- A cross shaft with two toothed sectors racks a circuit breaker in and out. Beside the sectors the shaft lies in two forks that are open at the top. This part closes one fork and keeps the sectors down in their racks.
- Datum: the shaft's axis.
- Shaft: 22 mm in diameter, turning through 79°.
- Fork: 10 mm wide and 46 mm long across the shaft; its top face is 11.1 mm above the axis, with an M4 thread 17 mm on either side of it.
- Load: in a fault two racks push with 4.85 kN each on teeth of 20°, which lifts the shaft with 2 × 4.85 × tan 20° = 3.5 kN. The nearer fork takes 2.0 kN of it.
- Room: the breaker passes 19 mm above the axis.
- Greased surroundings, indoors, -5 to 40 °C.
- Needed: 2,400 a year.

The cap is a small beam: two screws 34 mm apart hold it down while the shaft pushes up in the middle. With 2.0 kN the bending moment is 2000 × 34 / 4 = 17,000 N mm.

A section 14 mm wide and 5 mm thick has 58 mm³, so it sees 290 MPa. S355 stands that; S235 would yield. So would S355 at 4 mm, with 455 MPa, or at the fork's own width of 10 mm, with 408. The cap therefore overhangs the fork by 2 mm on each side.

Its top lies 16.1 mm above the axis, 2.9 mm under the passing breaker. A pan head of 3.1 mm would already touch, so both holes are countersunk and the screws end flush.

The underside is flat and clears the shaft by 0.1 mm, so the shaft turns freely but can't climb out of mesh.

It is laser-cut from plate, drilled, countersunk and zinc-plated.

CAD program (CadQuery, mm):

```python
"""Fork cap. Holds the sectors down in their racks.
Its underside lies on z = 0, 11.1 above the shaft's axis, which runs along x at y = 221."""

import cadquery as cq

CROSS_SHAFT = (221, 33)
FORK_W = 46
FORK_CAP_T = 5
FORK_SCREWS_Y = (CROSS_SHAFT[0] - 34 / 2, CROSS_SHAFT[0] + 34 / 2)

screws = [(0, y) for y in FORK_SCREWS_Y]
cap = (
    cq.Workplane("XY", origin=(0, CROSS_SHAFT[0], 0))
    .box(14, FORK_W + 2, FORK_CAP_T, centered=(True, True, False))
    .edges("|Z")
    .fillet(2)
)

# The cone of an ISO 10642 head
cap = (
    cap.faces(">Z")
    .workplane(origin=(0, 0, 0))
    .pushPoints(screws)
    .cskHole(4.5, 2 * 1.12 * 4, 90)
)

result = cap
```
